- Turns an upright thumb stroke into a sideways bolt stroke, in both directions.
- Datum: a fixed pivot pin, 3 mm at its root; x to the right, y up.
- Input: a slot 3.8 mm wide lying along x, closed 9.7 mm left of the pin and open toward it. It moves from y = -2.5 to +2.5 mm.
- Output: a slot 3.8 mm wide lying along y, from 5.6 to 9.7 mm above the pin. It starts at x = -3.5 mm and must move at least 4.2 mm to the right.
- Room along the pin: 3.4 mm, between a steel plate and a shoulder.
- Load: 100 N on the input with the output blocked; normally under 20 N.
- Greased once, for life. 100,000 a year, dropped in by hand.

This is a small flat bell crank with loaded knobs. Pressed and sintered steel gives that outline without machining, and its pores hold grease. It's tumbled and blackened.

Both arms are 7.5 mm long. A 5 mm input turns them 2 × asin(2.5 / 7.5) = 39°. The output arm starts 28° left of upright and ends 11° right of it, so it moves 7.5 × (sin 28° + sin 11°) = 4.9 mm. Equal arms let the piece go in either way up.

The knobs are 3.6 mm round, with 0.1 mm a side in their slots. The bore is 3.2 mm.

One thickness of 3 mm presses evenly and leaves 0.4 mm of end play. The necks taper from the hub to the knobs. Beside the hub, 94 N × 4.2 mm on a 2.9 × 3 mm section gives about 93 MPa, which acetal could not bear. Inside corners are rounded by 0.6 mm.

The part in OpenSCAD (millimetres):

```openscad
// Rocker. A bell crank, which turns the slider's lift into the bolt's throw

$fn = 96;

LIFT = 5;
FIT = 0.1;
PIVOT_D = 3;
ROCKER_T = 3;
HUB_D = 6.6;
KNOB_D = 3.6;
NECK_W = [3.8, 1.8];
ARM = 7.5;  // equal arms, so that it fits either way up
ARM_LEAN = 28;
SWING = 2 * asin(LIFT / 2 / ARM);
ARMS = [180 + SWING / 2, 90 + ARM_LEAN];
CORNER_R = 0.6;

module neck() {
    polygon([
        [0, -NECK_W[0] / 2],
        [ARM, -NECK_W[1] / 2],
        [ARM, NECK_W[1] / 2],
        [0, NECK_W[0] / 2]
    ]);
}

module knob() {
    translate([ARM, 0]) circle(d = KNOB_D);
}

module arm() {
    neck();
    knob();
}

module rocker() {
    linear_extrude(ROCKER_T)
        difference() {
            // round inside corners
            offset(r = -CORNER_R) offset(delta = CORNER_R)
                union() {
                    circle(d = HUB_D);
                    for (angle = ARMS) rotate(angle) arm();
                }

            circle(d = PIVOT_D + 2 * FIT);
        }
}

rocker();
```
